This hood covers the motor electronics at the end of a drone's arm and carries an antenna. One version serves all four arms. Origin: on the motor's axis, at the height of the arm's axis; x outward; mm.

- Motor plate: 66 across, top at z -20, M2.5 threads at (0, ±27.5).
- Varnished circuit board: within 29 of the axis, trimmed at x -24 and y ±23, underside at z -19.2, with tall capacitors at x 17.
- Arm clamp: x -44 to -26, 28 wide round the arm, with a foot 20 wide below z -11 and ears up to z 22. It stays uncovered; wires come out of the arm at x -26, on its axis.
- Antenna: 8 mm stem, upright at x 13, standing on z 28. Its cap has a bore of 30.2, 4 deep, and a foot 34 across that rests at z 25.
- Red lens: 18 wide, z -2 to 18, its edge at x 25.5 to 27.5, fitted from inside. Just as wide and high, it goes on through the window to x 29.5 at its sides and 33 in the middle.
- Spray from all sides; 480 a year.

Drum, tunnel and tower would draw straight from a mould, but the lens window, its collar and the two walls beside the clamp's foot would need slides. At this volume laser-sintered PA12 does without; the open underside lets the powder out, and vapour smoothing seals the surface. Walls are about 1.7 mm.

The drum matches the plate's 66 mm and leaves 2.3 mm round the board. Above it the shell narrows and moves outward to x 13, which brings it over the capacitors and under the antenna. It ends in a shoulder 34 across for the cap's foot and a boss 30 across, 3 high, for its bore. The boss's roof is 2 thick, with an 8.2 hole for the stem. The ring that joins the boss to the shoulder is only 1 thick.

A tunnel 28 wide reaches back to the clamp and covers the wires where they leave the arm. The clamp's own space is cut clear with 0.2 mm of play. Beside the clamp's narrower foot, that alone would leave an opening about 4 mm wide and 13 high on each side, through which spray would reach the board. A wall 1.2 thick closes each, at x -25.8 to -24.6, from y ±9 outward to the shell and from z -20 to -6; it clears the board by 0.6 mm.

The window is 18.4 by 20.4, with a collar 1.2 to 1.4 wide in which the lens is glued. Above and below the window the collar stands up to 1.3 and 2.3 mm behind the shell, so glue in the collar alone would let spray in: it also fills the 0.2 mm gap between the lens and the shell, all round. Two 8 mm posts take the screws, with 5 mm under each head, and clear the board's sides by 0.5 mm. They rise to z -6: if they ended at z -8, each screw's well would break into the shell just above them, in a slit about 0.3 mm high.

The model, in CadQuery:

```python
"""Pod cover."""

import cadquery as cq

SIDES = (1, -1)  # left, right
POD_D, SEAT_Z, PLATE = 66, -23, 3
SEAT_TOP = SEAT_Z + PLATE
CLAMP_X0 = -44
CLAMP_X1 = -26
CLAMP_D = 28
EAR_TOP = 22
POD_SCREWS = [(0, s * 27.5) for s in SIDES]
TOWER_X, TOWER_TOP, CAP_Z, CAP_SEAT, LENS_X = 13, 28, 25, 30, 27.5
POD = [(-13, 0, POD_D / 2), (-9, 2, 30), (-4, 8, 23.5), (3, 12, 19.5), (14, TOWER_X, 18), (CAP_Z, TOWER_X, 17)]  # z, centre, radius


def block(x0, x1, y0, y1, z0, z1):
    corner = (min(x0, x1), min(y0, y1), min(z0, z1))
    return cq.Workplane("XY", origin=corner).box(abs(x1 - x0), abs(y1 - y0), abs(z1 - z0), centered=False)


def posts(d, points, z0, z1):
    return cq.Workplane("XY", origin=(0, 0, z0)).pushPoints(points).circle(d / 2).extrude(z1 - z0)


def saddle(width):
    return (
        cq.Workplane("YZ", origin=(CLAMP_X1, 0, 0))
        .moveTo(-width / 2, SEAT_TOP)
        .lineTo(-width / 2, 0)
        .threePointArc((0, width / 2), (width / 2, 0))
        .lineTo(width / 2, SEAT_TOP)
        .close()
        .extrude(34)
    )


def pod(inset, drop):
    sections = [
        cq.Wire.makeCircle(r - inset, cq.Vector(x, 0, z - drop), cq.Vector(0, 0, 1))
        for z, x, r in POD
    ]
    return (
        posts(POD_D - 2 * inset, [(0, 0)], SEAT_TOP, POD[0][0] - drop)
        .union(cq.Workplane(obj=cq.Solid.makeLoft(sections)))
        .union(saddle(CLAMP_D - 2 * inset))
    )


wall = 1.7

# the hollow
hollow = pod(wall, 1)
for s in SIDES:  # leaves a wall that keeps spray out beside the clamp's foot
    hollow = hollow.cut(block(CLAMP_X1 + 0.2, CLAMP_X1 + 1.4, s * 9, s * POD_D / 2, SEAT_TOP, -6))

cover = (
    pod(0, 0)
    .cut(hollow)
    .cut(block(CLAMP_X0, CLAMP_X1 + 0.2, -CLAMP_D / 2 - 0.2, CLAMP_D / 2 + 0.2, SEAT_TOP, EAR_TOP))
    .union(posts(CAP_SEAT, [(TOWER_X, 0)], CAP_Z, TOWER_TOP))
    .cut(posts(CAP_SEAT - 4, [(TOWER_X, 0)], CAP_Z - 2, TOWER_TOP - 2))
    .cut(posts(8.2, [(TOWER_X, 0)], CAP_Z, TOWER_TOP))
    .union(posts(8, POD_SCREWS, SEAT_TOP, -6))  # high enough to close the screws' wells off from the hollow
    .cut(posts(5.4, POD_SCREWS, SEAT_TOP + 5, 0))
    .cut(posts(2.8, POD_SCREWS, SEAT_TOP, 0))
    .union(block(LENS_X - 2, LENS_X, -10.4, 10.4, -3.4, 19.6))
    .cut(block(LENS_X - 3, POD_D, -9.2, 9.2, -2.2, 18.2))
)

result = cover
```
